The removable front of a machine's control console carries the operator's controls and covers 230 V wiring, so it must be earthed. The console's body is 280 mm wide; from its lower rear edge the hood's outer line runs up at x 160 to z 250, slopes to x 20, z 350, and goes level to x 0. The body has M3 nuts 10 mm from each side: at z 45 and 205 in front, and 35 and 135 mm down the slope. A touch screen (bezel 146 x 200, cut-out 138 x 192 mm), two 22 mm push-buttons with 30 mm heads and a 30 x 22 mm rocker switch must fit. A fixed deck lies at z 0. One each for 20 machines a year.

One sheet covers front, slope and top with two bends, so there is no seam to weld over the wiring. I use 1.5 mm DC01 steel, laser-cut with all its openings while flat, then bent to 1.5 mm inside radius. It ends 0.5 mm above the deck, so it does not rub when it is lifted off.

The slope is 172 mm long. The screen's 146 mm bezel sits in its middle, with 13 mm of sheet at either end. It is set toward one side, and the two buttons, in 22.3 mm holes, stand beside it 9 mm from the bezel. The rocker goes in the upright front.

Eight 3.4 mm holes meet the body's nuts. A 4 mm hole in the front takes a pressed-in stud for the hood's own earth wire, so earthing does not depend on painted screw joints. The open edges are broken by 0.2 mm for the operator's hands.

The part in CadQuery (millimetres):

```python
"""Console hood."""

from math import atan2, degrees, radians, tan
import cadquery as cq

CLEARANCE = {2: 2.4, 2.5: 2.9, 2.9: 3.2, 3: 3.4, 4: 4.5, 5: 5.5, 6: 6.6, 8: 9, 10: 11}
SHEET_BREAK = 0.2  # brushed on the open edges of thin sheet

EARTH_M = 4
CONSOLE_D, CONSOLE_W, CONSOLE_H, CONSOLE_FRONT, CONSOLE_TOP = 160, 280, 350, 250, 20
SHEET = 1.5
SHEET_R = 1.5
SLOPE_ANGLE = degrees(atan2(CONSOLE_H - CONSOLE_FRONT, CONSOLE_D - CONSOLE_TOP))
PANEL = cq.Plane(
    origin=(CONSOLE_TOP, 0, CONSOLE_H),
    xDir=(CONSOLE_D - CONSOLE_TOP, 0, CONSOLE_FRONT - CONSOLE_H),
    normal=(CONSOLE_H - CONSOLE_FRONT, 0, CONSOLE_D - CONSOLE_TOP),
)  # on the slope: x down it, z out of it
FRONT = cq.Plane(origin=(CONSOLE_D, 0, 0), xDir=(0, 1, 0), normal=(1, 0, 0))
LIP_YS = (10, CONSOLE_W - 10)
HOOD_SCREW_D = 3
SCREEN_AT = (86, 160)
SCREEN_CUT = (138, 192)
BUTTONS = [(x, 36) for x in (52, 122)]
BUTTON_HOLE = 22.3
MAIN_SWITCH_AT = (235, 180)  # in the console's front
MAIN_SWITCH_CUT = (30, 22)  # height, width
EARTH_STUD = (200, 120)


def hood_line(inset):
    """Corners of the console's front, slope and top, this far inside its outline."""
    knee, brow = tan(radians(45 - SLOPE_ANGLE / 2)), tan(radians(SLOPE_ANGLE / 2))
    return [
        (CONSOLE_D - inset, CONSOLE_FRONT - inset * knee),
        (CONSOLE_TOP - inset * brow, CONSOLE_H - inset),
        (0, CONSOLE_H - inset),
    ]


t, bend = SHEET, SHEET + SHEET_R
through = 2 * t  # depth of cuts through the sheet
outer, inner = hood_line(0), hood_line(t)

hood = (
    cq.Workplane("XZ")
    .polyline([(CONSOLE_D, 0.5), *outer, *reversed(inner), (CONSOLE_D - t, 0.5)])
    .close()
    .extrude(-CONSOLE_W)
)
for (x, z), r in [(outer[0], bend), (outer[1], bend), (inner[1], SHEET_R), (inner[0], SHEET_R)]:
    hood = hood.edges(cq.selectors.NearestToPointSelector((x, CONSOLE_W / 2, z))).fillet(r)

hood = hood.faces("<Y or >Y or <X or <Z").edges().chamfer(SHEET_BREAK)

# slope: screws, buttons and screen
hood = (
    hood.copyWorkplane(cq.Workplane(PANEL))
    .pushPoints([(x, y) for y in LIP_YS for x in (35, 135)])
    .circle(CLEARANCE[HOOD_SCREW_D] / 2)
    .cutBlind(-through)
    .copyWorkplane(cq.Workplane(PANEL))
    .pushPoints(BUTTONS)
    .circle(BUTTON_HOLE / 2)
    .cutBlind(-through)
    .copyWorkplane(cq.Workplane(PANEL))
    .center(*SCREEN_AT)
    .placeSketch(cq.Sketch().rect(*SCREEN_CUT).vertices().fillet(1))
    .cutBlind(-through)
)

# front: screws, earth stud and main switch
hood = (
    hood.copyWorkplane(cq.Workplane(FRONT))
    .pushPoints([(y, z) for y in LIP_YS for z in (45, 205)])
    .circle(CLEARANCE[HOOD_SCREW_D] / 2)
    .cutBlind(-through)
    .copyWorkplane(cq.Workplane(FRONT))
    .pushPoints([EARTH_STUD])
    .circle(EARTH_M / 2)
    .cutBlind(-through)
    .copyWorkplane(cq.Workplane(FRONT))
    .center(*MAIN_SWITCH_AT)
    .placeSketch(cq.Sketch().rect(MAIN_SWITCH_CUT[1], MAIN_SWITCH_CUT[0]).vertices().fillet(0.5))
    .cutBlind(-through)
)

result = hood
```
